The far end of a linear axis's channel bed stands open and shows a screw's end bearing, and a cover is needed to close it, 400 a year, in dry rooms and with only knocks to bear. Measured from the bearing block's outer face (x, outward), the screw's plane (y) and the table (z), the block offers M4 threads 11 mm deep at y ±24, z 36 and 73, and is 86 mm high; its bore for the bearing is 26 mm across and centred at z 61, and the shaft's end lies 3 mm inside it. The bed is 95 mm wide and 62 mm high and ends at x 7, with 84 mm clear between its lips and ledges inside up to z 21.5, and the cover may reach out to x 15.

The cover must seat on the block, yet the bed's end stands 7 mm further out. So the piece is stepped: a lip over the bed's end, and a plug that enters the channel and meets the block.

It is milled from 11 mm of 6061-T6 in two set-ups. The lip is 3.8 mm thick and stops 0.2 mm short of the bed, so the block alone sets the cover's position. The plug is 76 mm wide, which leaves 4 mm to each lip, and starts at z 26, clear of the ledges.

The lip's lower edge is at z 0.5. The screws have 0.25 mm of play all round in their 4.5 mm holes, so a lip level with the bed's underside could sink that far below it and hold the bed's end off the table. This one still stays 0.25 mm above the table, or 0.1 mm at one corner if the cover turns in that play instead.

Above the bed the full thickness continues to a shallow crown at z 88.5, which hides the block's top edge. Four M4 × 16 screws sink into 4.5 mm counterbores and take 9.5 mm of the block's thread. The plain middle closes the block's bore; the shaft needs no pocket.

The part in OpenSCAD (millimetres):

```openscad
// End cap. Here x = 0 is its outer face and x runs inward, so the bearing block's face is at x = 11; y and z are the brief's.

$fn = 96;

CAP_T = 11;
BASE_W = 95;
BASE_H = 62;
FACE_HOLE_Y = 24;
FACE_HOLE_Z = [36, 73];
CAP_LIP = 3.8;
CAP_TOP_Y = 40;
CAP_TOP_Z = 85.5;
CAP_CROWN_Z = 88.5;
CAP_FOOT_Z = 0.5;  // off the table, even when the cap sinks by its screws' play
CAP_PLUG_Y = 38;
CAP_PLUG_Z = 26;
CAP_PLAY = 0.4;
CAP_R = 3.5;
CAP_TOP_R = 2;
CLEARANCE = 4.5;  // for M4
SINK = [8, 4.5];  // counterbore, across and deep
eps = 0.01;

// Puts an outline in y and z, and extrudes it along x.
module extrude_x(length) {
    rotate([90, 0, 90]) linear_extrude(length) children();
}

module cap_section() {
    side = BASE_W / 2;
    shoulder = BASE_H + CAP_PLAY;
    rise = CAP_CROWN_Z - CAP_TOP_Z;
    crown_r = (CAP_TOP_Y^2 + rise^2) / (2 * rise);
    half_angle = asin(CAP_TOP_Y / crown_r);
    steps = 24;
    crown = [for (i = [0:steps])
        let (a = half_angle * (1 - 2 * i / steps))
        [crown_r * sin(a), CAP_CROWN_Z - crown_r * (1 - cos(a))]];
    base = [[-side, shoulder], [-side, CAP_FOOT_Z], [side, CAP_FOOT_Z], [side, shoulder]];

    // Only the two top corners are round; the base keeps its sharp ones.
    hull() {
        offset(r = CAP_TOP_R) offset(delta = -CAP_TOP_R) polygon(concat(crown, base));
        polygon(base);
    }
}

// What is cut from the cap's inner side, so that the rest plugs into the channel.
module cap_relief() {
    side = BASE_W / 2 + 10;
    top = BASE_H + CAP_PLAY;
    offset(r = CAP_R) offset(delta = -CAP_R)
        offset(r = -CAP_R) offset(delta = CAP_R)
            polygon([
                [side, -10], [side, top], [CAP_PLUG_Y, top], [CAP_PLUG_Y, CAP_PLUG_Z],
                [-CAP_PLUG_Y, CAP_PLUG_Z], [-CAP_PLUG_Y, top], [-side, top], [-side, -10]
            ]);
}

module cap_screw_hole() {
    rotate([0, 90, 0]) {
        translate([0, 0, -eps]) cylinder(d = CLEARANCE, h = CAP_T + 2 * eps);
        translate([0, 0, -eps]) cylinder(d = SINK[0], h = SINK[1] + eps);
    }
}

difference() {
    extrude_x(CAP_T) cap_section();
    translate([CAP_LIP, 0, 0]) extrude_x(CAP_T) cap_relief();
    for (y = [-FACE_HOLE_Y, FACE_HOLE_Y], z = FACE_HOLE_Z)
        translate([0, y, z]) cap_screw_hole();
}
```
